- Moves the air of a desk fan, and draws cooling air forward out of its motor housing. Distances are forward of the housing's face.
- Shaft: 4 mm, ending at 20 mm, with a flat 1.5 mm from its centre over the last 14 mm. It gives about 2.4 W at 2,600 rpm, clockwise seen from the front.
- Housing: air slots between 9 and 20 mm radius. A collar round the shaft, 15.6 mm outside and 13 mm inside, stands 11 mm high; the impeller must lap into it, to keep fingers off the shaft.
- A spring clip is available for a boss 8.5 mm wide; it is 5 mm long and 0.6 mm thick.
- Guard: rings of 98.9 mm inner radius; spokes 52 mm forward at the axis. Keep 8 mm from both.
- Fingers can reach the blades, so these must do as little harm as possible.
- 50,000 a year.

Because fingers can reach it, the impeller is moulded in soft LDPE, and its blade edges are rounded to 0.6 mm.

Four blades follow a screw of 80 mm pitch, which the 2.4 W can turn. They stand at about 27° at the hub and 8° at the tip. Each spans 70°, so gaps remain between them and the mould opens along the shaft, with its parting following the blades. At 178 mm across, the tips clear the rings by 10 mm. A central gate on the nose fills all four alike, which helps balance.

The 51 mm hub is a 2 mm shell with crossed ribs; behind the blades it thins to 1.2 mm at its rear edge. The ribs run on backward as four vanes, which end 3 mm from the housing's face and pull air through its slots.

The boss has a bore 0.08 mm under the shaft's size, with the flat starting at its mouth. Soft plastic relaxes, so the boss's end is slit for the clip to close it. It reaches 3 mm into the collar.

CAD program (CadQuery, mm):

```python
"""Impeller. The origin is on the shaft's axis, 24 mm forward of the housing's face; z points forward."""

import math
import cadquery as cq

WALL = 2
IMPELLER_R, BLADE_Z = 89, -4
BLADES, BLADE_SPAN, BLADE_CORNER, BLADE_PITCH = 4, 70, 24, 80  # takes the motor's 2.4 W at 2,600 rpm
ROOT_T, TIP_T, EDGE_R = 2.4, 1.6, 0.6
HUB_R, HUB_WALL, HUB_REAR, HUB_FRONT, NOSE_Z = 25.5, 2, -14, 6.5, 15
GRIP_D, GRIP_Z, GRIP_FIT, SLIT_W, SLIT_L = 8.5, -16, 0.08, 1.2, 7  # the slit boss on the shaft
VANE_Z, VANE_R, VANE_T, HUB_RIB_Z = -21, 10, 1, 1  # the hub's ribs run on as vanes that draw air through the housing
MOTOR_Z = -44
SHAFT_D = 4
SHAFT_L = 40
SHAFT_FLAT = 1.5


def sin(angle):
    return math.sin(math.radians(angle))


def cos(angle):
    return math.cos(math.radians(angle))


def cone(bottom_r, top_r, height, z):
    return cq.Solid.makeCone(bottom_r, top_r, height, cq.Vector(0, 0, z))


def turned(angle, z=0):
    return cq.Location(cq.Vector(0, 0, z), cq.Vector(0, 0, 1), angle)


def outline(section, lead, angle):
    """A section (r, z) turned about the axis and raised by the pitch over the lead."""
    wire = cq.Wire.makePolygon([cq.Vector(r, 0, z) for r, z in section], close=True)
    return wire.moved(turned(angle, BLADE_Z + BLADE_PITCH * lead / 360))


def screw_surface(half_span, section):
    """A section (r, z) carried along the blade's helix, so many degrees to each side."""
    steps = [half_span * k / 3 for k in range(-3, 4)]
    return cq.Solid.makeLoft([outline(section, a, a) for a in steps])


def behind_blades(radius, depth):
    """All that lies behind the blades' middle faces and the ramps from one to the next."""
    half = BLADE_SPAN / 2 + 2
    section = [(HUB_R - 6, -depth), (radius, -depth), (radius, 0), (HUB_R - 6, 0)]
    ends = [outline(section, lead, a) for lead, a in ((half, half), (-half, 360 / BLADES - half))]
    wedges = [screw_surface(half, section), cq.Solid.makeLoft(ends)]
    parts = [wedge.moved(turned(360 * k / BLADES)) for k in range(BLADES) for wedge in wedges]
    return cq.Workplane(obj=parts[0].fuse(*parts[1:]).clean())


def hub_body(inset):
    nose = NOSE_Z - inset
    shoulder = (HUB_R - 0.3 - inset, HUB_FRONT - inset / 2)
    # the nose is a dome, level on the axis
    turn = math.degrees(math.atan2(nose - shoulder[1], shoulder[0]))
    dome_r = shoulder[0] / sin(2 * turn)
    return (
        cq.Workplane("XZ")
        .moveTo(0, nose)
        .threePointArc((dome_r * sin(turn), nose - dome_r * (1 - cos(turn))), shoulder)
        .lineTo(HUB_R - inset, HUB_REAR)
        .lineTo(0, HUB_REAR)
        .close()
        .revolve(360, (0, 0, 0), (0, 1, 0))
    )


def blade_corner(half_span):
    """The rim's end, the middle and the side's end of the round corner between a blade's rim and its side."""
    bend = 1 / (IMPELLER_R * (1 + cos(half_span)))  # the rim is the parabola x = IMPELLER_R - bend * y**2
    low, high = 0, IMPELLER_R * sin(half_span)
    for _ in range(60):
        y = (low + high) / 2
        x = IMPELLER_R - bend * y**2
        lean = math.degrees(math.atan(2 * bend * y))
        cx, cy = x - BLADE_CORNER * cos(lean), y - BLADE_CORNER * sin(lean)
        if cx * sin(half_span) - cy * cos(half_span) > BLADE_CORNER:
            low = y
        else:
            high = y
    middle = (lean + 90 + half_span) / 2
    along = cx * cos(half_span) + cy * sin(half_span)
    return (
        (x, y),
        (cx + BLADE_CORNER * cos(middle), cy + BLADE_CORNER * sin(middle)),
        (along * cos(half_span), along * sin(half_span)),
    )


half, root, tip = BLADE_SPAN / 2, HUB_R - 5, IMPELLER_R + 3
vane = screw_surface(half + 4, [(root, -ROOT_T / 2), (tip, -TIP_T / 2), (tip, TIP_T / 2), (root, ROOT_T / 2)])
rim_end, corner, side_end = blade_corner(half)
petal = (
    cq.Workplane("XY", origin=(0, 0, -BLADE_PITCH / 2))
    .moveTo(0, 0)
    .lineTo(side_end[0], -side_end[1])
    .threePointArc((corner[0], -corner[1]), (rim_end[0], -rim_end[1]))
    .spline([(IMPELLER_R, 0), rim_end], includeCurrent=True)
    .threePointArc(corner, side_end)
    .close()
    .extrude(BLADE_PITCH)
)
blade = (
    petal.intersect(vane)
    .edges()
    .filter(lambda e: e.Length() > 2 * ROOT_T and math.hypot(e.positionAt(0.5).x, e.positionAt(0.5).y) > HUB_R)
    .fillet(EDGE_R)
)

rib_h = NOSE_Z - VANE_Z
rib_draft = 2 * rib_h * math.tan(math.radians(0.55))
rib = (
    cq.Workplane("XY", origin=(0, 0, VANE_Z))
    .rect(2 * HUB_R - 3.4, VANE_T)
    .workplane(offset=rib_h)
    .rect(2 * HUB_R - 3.4 + rib_draft, VANE_T + rib_draft)
    .loft()
)
ribs = rib.union(rib.rotate((0, 0, 0), (0, 0, 1), 90)).cut(cone(VANE_R, VANE_R - 1, HUB_RIB_Z - VANE_Z, VANE_Z))
behind = behind_blades(HUB_R + 4, 40)
vanes = ribs.cut(cq.Workplane("XY", origin=(0, 0, HUB_REAR)).rect(3 * HUB_R, 3 * HUB_R).extrude(2 * HUB_R))

impeller = (
    hub_body(0)
    .cut(behind)  # behind the blades the hub's draft runs the other way
    .union(cone(HUB_R - 0.8, HUB_R - 0.45, HUB_FRONT - HUB_REAR - 0.5, HUB_REAR))
)
for k in range(BLADES):
    impeller = impeller.union(blade.rotate((0, 0, 0), (0, 0, 1), 360 * k / BLADES))
impeller = (
    impeller.cut(hub_body(HUB_WALL).cut(ribs))
    .union(vanes)
    .union(cone(GRIP_D / 2, GRIP_D / 2 + 0.3, NOSE_Z - WALL / 2 - GRIP_Z, GRIP_Z))
)

# tight on the 4 mm shaft; the flat begins at the mouth, so it is found before pressing
shaft = (
    cq.Sketch()
    .circle((SHAFT_D - GRIP_FIT) / 2)
    .push([(0, SHAFT_FLAT + SHAFT_D / 2)])
    .rect(SHAFT_D, SHAFT_D, mode="s")
    .reset()
)
bore = cq.Workplane("XY", origin=(0, 0, GRIP_Z)).placeSketch(shaft).extrude(MOTOR_Z + SHAFT_L - GRIP_Z)

# the clip closes the slit end on the shaft
slit = (
    cq.Workplane("YZ", origin=(-GRIP_D, 0, GRIP_Z + SLIT_L / 2))
    .placeSketch(cq.Sketch().trapezoid(SLIT_W, SLIT_L, 89.4))
    .extrude(2 * GRIP_D)
)

result = (
    impeller.cut(bore)
    .cut(cone(1.45, 1.15, NOSE_Z - HUB_WALL - GRIP_Z, GRIP_Z))
    .cut(cone(SHAFT_D / 2 + 0.6, 1, 1.6, GRIP_Z))
    .cut(slit)
)
```
